A mower's cutting motor is raised and lowered by a hand-turned screw. I need the nut, which is fixed to the motor holder and moves with it; 15,000 a year.

Take the screw's axis and the tops of the holder's four posts as datum. The posts are 8 across, at ±30 by ±36 mm, for 3.9 mm thread-forming screws from above.

The screw is acetal, 36 mm across, with a right-hand four-start groove of 45 mm lead, 2 mm deep, 3 mm wide at the bottom, with 45 degree flanks. It has two opposite flats 29.2 mm apart, so the thread is missing there. It turns 160 degrees either way from the middle, where the flats face ±x and the four grooves cross the x and y axes level with the post tops.

The nut carries 20 N up or down, and must stay engaged at every angle. It works inside a sealed box, dry, without regular greasing.

A full internal thread would need a core that unscrews from the mould. At 20 N there's no need for one. Four lugs, each 40 degrees long and a quarter turn apart, do the job, and the mould's parting line can step along them so that it opens straight.

Four is also what the flats ask for. When one opposite pair of lugs faces the flats, the other pair is fully in the thread; halfway between, all four are mostly in.

The lugs are 0.5 mm thinner than the groove and stop 0.3 mm short of its bottom, so it turns freely by hand. The bore is 36.5 mm and the collar 13 mm high, which keeps the screw upright in it. A 72 x 84 x 3 mm plate spreads the load to the four screws. Glass-filled nylon holds its shape there and runs against acetal without grease.

The model, in FreeCAD:

```python
"""Height nut. Z is the screw's axis, and the tops of the holder's posts lie at z = 160."""

import math
import FreeCAD as App
import Part
from FreeCAD import Vector


def pairs(*spots):
    """Places (x, y) on the left, and the same on the right."""
    return [(x, s * y) for x, y in spots for s in ((1, -1) if y else (1,))]


WALL = 3
CLEAR = 4.4
NUT_Z = 160
NUT_SCREWS = pairs((30, 36), (-30, 36))
STEM_D = 36
LEAD = 45
STARTS = 4
THREAD_DEPTH = 2
THREAD_ROOT = 3
NUT_LUG = 40


def tan(degrees):
    return math.tan(math.radians(degrees))


def cone(x, y, root, tip, d, draft=0.6):
    """A boss, or the pin that forms a hole: d across at its tip, and wider toward its root."""
    height = abs(tip - root)
    return Part.makeCone(d / 2 + height * tan(draft), d / 2, height, Vector(x, y, root), Vector(0, 0, tip - root))


def thread(inner, play, z, turns):
    """The screw's groove from radius inner outward, thinner by play, swept up a right-hand helix from +X at height z."""
    outer = STEM_D / 2 + 0.5
    half = lambda r: (THREAD_ROOT - play) / 2 + r - (STEM_D / 2 - THREAD_DEPTH)
    section = Part.makePolygon([
        Vector(inner, 0, z - half(inner)),
        Vector(outer, 0, z - half(outer)),
        Vector(outer, 0, z + half(outer)),
        Vector(inner, 0, z + half(inner)),
        Vector(inner, 0, z - half(inner)),
    ])
    helix = Part.makeHelix(LEAD, LEAD * turns, STEM_D / 2)
    helix.translate(Vector(0, 0, z))
    return Part.Wire(helix.Edges).makePipeShell([section], True, True)


def nut_lugs():
    lug = thread(STEM_D / 2 - THREAD_DEPTH + 0.3, 0.5, NUT_Z - LEAD * NUT_LUG / 720, NUT_LUG / 360)
    return [lug.rotated(Vector(0, 0, 0), Vector(0, 0, 1), 360 * k / STARTS - NUT_LUG / 2) for k in range(STARTS)]


nut = Part.makeBox(72, 84, WALL, Vector(-36, -42, NUT_Z))
nut = nut.makeFillet(6, [e for e in nut.Edges if e.BoundBox.ZLength > WALL / 2])
nut = nut.cut([Part.makeCylinder(CLEAR / 2, WALL, Vector(x, y, NUT_Z)) for x, y in NUT_SCREWS])
nut = nut.fuse([cone(0, 0, NUT_Z + 1, NUT_Z + s * 6.5, STEM_D + 5.6) for s in (1, -1)]).removeSplitter()
nut = nut.cut([cone(0, 0, NUT_Z + s * 7, NUT_Z, STEM_D + 0.5) for s in (1, -1)])
nut = nut.fuse(nut_lugs()).removeSplitter()

result = nut
Part.show(result)
```
